An open gear pair turns above the deck of a welding machine's head. This part closes the gear guard underneath and fixes it to the deck. The datum is the spindle axis and the deck's top.

- The guard's wall is a sheet-steel band, to be joined to this part. Its inside follows a 106 mm radius about the spindle and a 26 mm radius about the pinion, joined by tangents. The pinion's axis is at x −110 mm.
- The gear's underside is 6 mm up, and the pinion's teeth start 4 mm up. The pinion's turning hub, 30 mm across, reaches below the deck's top.
- The spindle lifts out through a 75 mm hole in the deck, with its bearing cone on.
- M5 screws enter the deck at (30.4, ±30.4) and (−39, ±39), under the gear.
- 60 a year.

Height decides this part. With 4 mm under the pinion's teeth and 6 mm under the gear, I take 2 mm sheet. That leaves 2 mm below the pinion, and 4 mm below the gear, where low button heads 2.75 mm high still clear by about 1.2 mm.

The outline matches the band's inside, so the floor drops into the band and locates it for welding. DC01 welds cleanly at this thickness.

The spindle hole is 75 mm, the same as the deck's, so the spindle and its bearing cone lift out with the guard in place. The hub's hole is 34 mm, for 2 mm of running gap all round. Four 5.5 mm holes take the screws. Everything is flat and laser-cut in one pass, and tumbling then takes off the burrs.

CAD program (FreeCAD, mm):

```python
"""Guard floor."""

import math
import FreeCAD as App
import Part
from FreeCAD import Vector

BEARING_D = 75
MODULE = 2
GEAR_TEETH = 90
PINION_TEETH = 20
PINION_HUB_D = 30
PINION_X = -MODULE * (GEAR_TEETH + PINION_TEETH) / 2
NOSE_SCREW_R, BACK_SCREW_AT = 43, (-39, 39)
GUARD_R = 108
LOBE_R = 28
GUARD_T = 2
CLEARANCE = {3: 3.4, 4: 4.5, 5: 5.5, 6: 6.6, 8: 9, 10: 11}


def polar(r, angle):
    return r * math.cos(math.radians(angle)), r * math.sin(math.radians(angle))


def both(half, middle=0):
    return middle - half, middle + half


NOSE_SCREWS = [polar(NOSE_SCREW_R, a) for a in (-45, 45)]
BACK_SCREWS = [(BACK_SCREW_AT[0], y) for y in both(BACK_SCREW_AT[1])]
GUARD_TANGENT = 180 - math.degrees(math.acos((GUARD_R - LOBE_R) / -PINION_X))  # where the straight leaves the large arc


def guard_outline(inset):
    (x, y), (u, v) = polar(GUARD_R - inset, GUARD_TANGENT), polar(LOBE_R - inset, GUARD_TANGENT)
    large_low, large_high = Vector(x, -y, 0), Vector(x, y, 0)
    lobe_low, lobe_high = Vector(PINION_X + u, -v, 0), Vector(PINION_X + u, v, 0)
    return Part.Face(Part.Wire([
        Part.Arc(large_low, Vector(GUARD_R - inset, 0, 0), large_high).toShape(),
        Part.LineSegment(large_high, lobe_high).toShape(),
        Part.Arc(lobe_high, Vector(PINION_X - LOBE_R + inset, 0, 0), lobe_low).toShape(),
        Part.LineSegment(lobe_low, large_low).toShape(),
    ]))


floor = guard_outline(GUARD_T).extrude(Vector(0, 0, GUARD_T))
holes = [
    Part.makeCylinder(BEARING_D / 2, GUARD_T),
    Part.makeCylinder(PINION_HUB_D / 2 + 2, GUARD_T, Vector(PINION_X, 0, 0)),
]
for x, y in NOSE_SCREWS + BACK_SCREWS:
    holes.append(Part.makeCylinder(CLEARANCE[5] / 2, GUARD_T, Vector(x, y, 0)))
floor = floor.cut(holes)

result = floor
Part.show(result)
```
